This tray carries the upper electrode of a blotting cell. Hands press it down over four posts, where two sliding bars lock it. Datum: centre of its underside, in mm.

- Electrode below: 241 × 181 × 1, M3 × 16 screws at (±114.5, ±81), nuts above. Two contact tabs rise from its long edges to z 11, clear of the tray: one at x −109 to −67, y 92 to 106, the other diagonally opposite.
- Posts: 12.7 across, at (±132, ±63.5). With the tray pressed fully down, each has a collar up to z 3.7, then a neck narrowing to 7.5, and a head from z 13 to its tip at z 28.7.
- Bars, one per end: 2.5 thick, underside z 9.7, x 115.5 to 142, y ±76, with a tongue 39.5 wide reaching in to x 50. They slide 3.5 on slots 7.2 wide at y ±42. A spring 6 across and 16 long pushes each outward. Finger grips at x 136.5 rise to z 23.7. Tapping screws 2.9 × 9.5, with washers 0.8 thick, hold the bars down at the slots.
- Pressed fully down: base ledges at z −1.3, y ±92 to ±112 along the middle; opposite electrode at z −1.8. The electrodes must not touch.
- Loads: 61 N up over 240 × 160; 80 N down by hand.
- Ceiling z 32. Methanol buffer. 2,000 a year.

The load is light but spread wide, so stiffness governs. A PC-ABS moulding with a 3 mm floor gets four long ribs, 2.2 mm thick and 22.7 mm high. Across the posts it bows about 0.2 mm under 61 N.

Each post hole has a boss up to z 9.7. It carries the locking bar right beside the post's head, so the bar hardly bends. Two of the ribs guide the bar's tongue. Studs through its slots set the 3.5 mm travel, and a trough holds the spring.

Two hollow pads, 24 mm square, rise to z 29.7, which is 6 mm above the bars' grips. Palms therefore press on the pads and not on the grips, and fingers can pinch the grips toward them.

Ears at the long sides have feet reaching 1.3 mm below the underside. They land on the ledges and keep the electrodes 0.8 mm apart. Pads and screw holes are cored from the flat side.

The part in build123d (millimetres):

```python
"""Cathode carrier, drawn at its height above the bench: its underside lies at z 48.3. A ribbed tray. Its two pads stand above the latches' grips: the hands press on them to close it, and pinch against them to open it."""

from math import radians, tan
from build123d import *

WALL, DRAFT = 3, 1
LEDGE_Z = 47
PILOT_D = 2.3
SCREW_BOSS_D = 7
PLATFORM_T = 12
PLATE_Y = 90.5
PLATE_T = 1
PLATE_SCREWS = [(x, y) for x in (-114.5, 114.5) for y in (-81, 81)]
LOOSE_D, LOOSE_MOUTH_D = 3.8, 5.2  # the nylon screws lean in these holes as plate and plastic warm
POST_X = 132
POST_Y = 63.5
POST_D = 12.7
STRIP_Y = 100.5
CATHODE_Z, CARRIER_X, BED_Z, RIB_Z, RIB_T, RIB_Y = 47.3, 143, 58, 74, 2.2, 21
GRIP_X = 111
PAD_W = 24
PAD_Z = 78
LATCH_Y = 76
LATCH_T = 2.5
TONGUE_X = 50
EAR_X = 55
RIM_W = 2.4
STUD_PILOT_L = 9.4
STUD_X, STUD_Y, STUD_D, TROUGH_Y, PLAY = 130, 42, 6.4, 3.3, 0.3
CARRIER_Z = CATHODE_Z + PLATE_T
PLATE_BOSS_Z = CARRIER_Z + PLATFORM_T  # both plates take the same screws
STUD_Z = BED_Z + LATCH_T + PLAY
POSTS = [(x, y) for x in (-POST_X, POST_X) for y in (-POST_Y, POST_Y)]
STUDS = [(x, y) for x in (-STUD_X, STUD_X) for y in (-STUD_Y, STUD_Y)]
ENDS = [Rot(0, 0, 180), Rot(0, 0, 0)]  # left, right


def oblong(x0, x1, y0, y1):
    return [(x0, y0), (x1, y0), (x1, y1), (x0, y1)]


def prism(outline, z0, z1, draft=DRAFT, corner=0, end=0):
    """An outline at z0, extruded up or down to z1 and narrowing on its way; its corners and far edges may be rounded."""
    with BuildPart() as p:
        with BuildSketch() as s:
            Polygon(*outline, align=None)
            if corner:
                fillet(s.vertices(), corner)
        extrude(amount=abs(z1 - z0), taper=draft)
        if end:
            fillet(p.edges().group_by(Axis.Z)[-1], end)
    return Pos(0, 0, z0) * (p.part if z1 > z0 else p.part.mirror(Plane.XY))


def peg(d, z0, z1, draft=DRAFT):
    """A round boss or core pin, d across at z0 and narrowing toward z1."""
    way, h = Plane((0, 0, z0), z_dir=(0, 0, z1 - z0)), abs(z1 - z0)
    return Solid.make_cone(d / 2, d / 2 - h * tan(radians(draft)), h, way) if draft else Solid.make_cylinder(d / 2, h, way)


def turned(*profile):
    """A solid of revolution through (diameter, z) points."""
    with BuildPart() as p:
        with BuildSketch(Plane.XZ):
            Polygon(*[(d / 2, z) for d, z in profile], align=None)
        revolve(axis=Axis.Z)
    return p.part


def carrier_hollows():
    """What is cored from the plate's side: the two pads, and the loose holes for the plate's screws."""
    y = PAD_W / 2 - RIM_W
    with BuildPart() as p:
        with Locations(*ENDS):
            add(prism(oblong(GRIP_X - PAD_W + RIM_W, GRIP_X - RIM_W, -y, y), CARRIER_Z, PAD_Z - RIM_W, 0.5, corner=1.5, end=0.8))
        with Locations(*PLATE_SCREWS):
            add(turned((0, CARRIER_Z), (LOOSE_MOUTH_D, CARRIER_Z), (LOOSE_D, PLATE_BOSS_Z), (0, PLATE_BOSS_Z)))
    return p.part


top, t = CARRIER_Z + WALL, RIB_T / 2
rib_ys = (-POST_Y, -RIB_Y, RIB_Y, POST_Y)
with BuildPart() as p:
    add(prism(oblong(-CARRIER_X, CARRIER_X, -PLATE_Y, PLATE_Y), CARRIER_Z, BED_Z, corner=6))
    add(prism(oblong(RIM_W - CARRIER_X, CARRIER_X - RIM_W, RIM_W - PLATE_Y, PLATE_Y - RIM_W), BED_Z, top, corner=6 - RIM_W, end=1), mode=Mode.SUBTRACT)
    for y in rib_ys:
        add(prism(oblong(t - GRIP_X, GRIP_X - t, y - t, y + t), top, RIB_Z, 0.5))
    add(prism(oblong(-t, t, -LATCH_Y, LATCH_Y), top, RIB_Z, 0.5))
    with Locations(*ENDS):
        add(prism(oblong(GRIP_X - PAD_W, GRIP_X, -PAD_W / 2, PAD_W / 2), top, PAD_Z, 0.5, corner=3, end=1.5))
        for y0, y1 in ((-LATCH_Y, -RIB_Y), (RIB_Y, LATCH_Y)):  # cross wall, open for the latch's tongue
            add(prism(oblong(GRIP_X - RIB_T, GRIP_X, y0, y1), top, PAD_Z, 0.5))
        for x in (TONGUE_X + 5, GRIP_X - t):  # the tongue's bed
            add(prism(oblong(x - t, x + t, -RIB_Y - 0.5, RIB_Y + 0.5), top, BED_Z, 0.5))
        for y in (*rib_ys, -TROUGH_Y - t, TROUGH_Y + t):  # the latch's bed, and the trough for its spring
            add(prism(oblong(GRIP_X - t, CARRIER_X - t, y - t, y + t), top, BED_Z, 0.5))
        # an ear with a foot that stands on the ledge, so that bare plates never touch
        add(prism(oblong(-EAR_X - WALL, EAR_X + WALL, PLATE_Y - 2, STRIP_Y + 3), CARRIER_Z, top, corner=1))
        add(prism(oblong(-EAR_X, EAR_X, STRIP_Y - t, STRIP_Y + t), CARRIER_Z, LEDGE_Z))
    with Locations(*POSTS):  # each bore reaches the post's head before it leaves the collar
        add(peg(POST_D + 5, top, BED_Z))
        add(peg(POST_D + 0.8, BED_Z, CARRIER_Z, 0.5), mode=Mode.SUBTRACT)
    with Locations(*STUDS):
        add(peg(STUD_D + 0.1, top, STUD_Z, 0.5))
        add(peg(PILOT_D, STUD_Z, STUD_Z - STUD_PILOT_L, 0), mode=Mode.SUBTRACT)
    with Locations(*PLATE_SCREWS):
        add(peg(SCREW_BOSS_D + 1, top, PLATE_BOSS_Z))
    add(carrier_hollows(), mode=Mode.SUBTRACT)

result = p.part
```
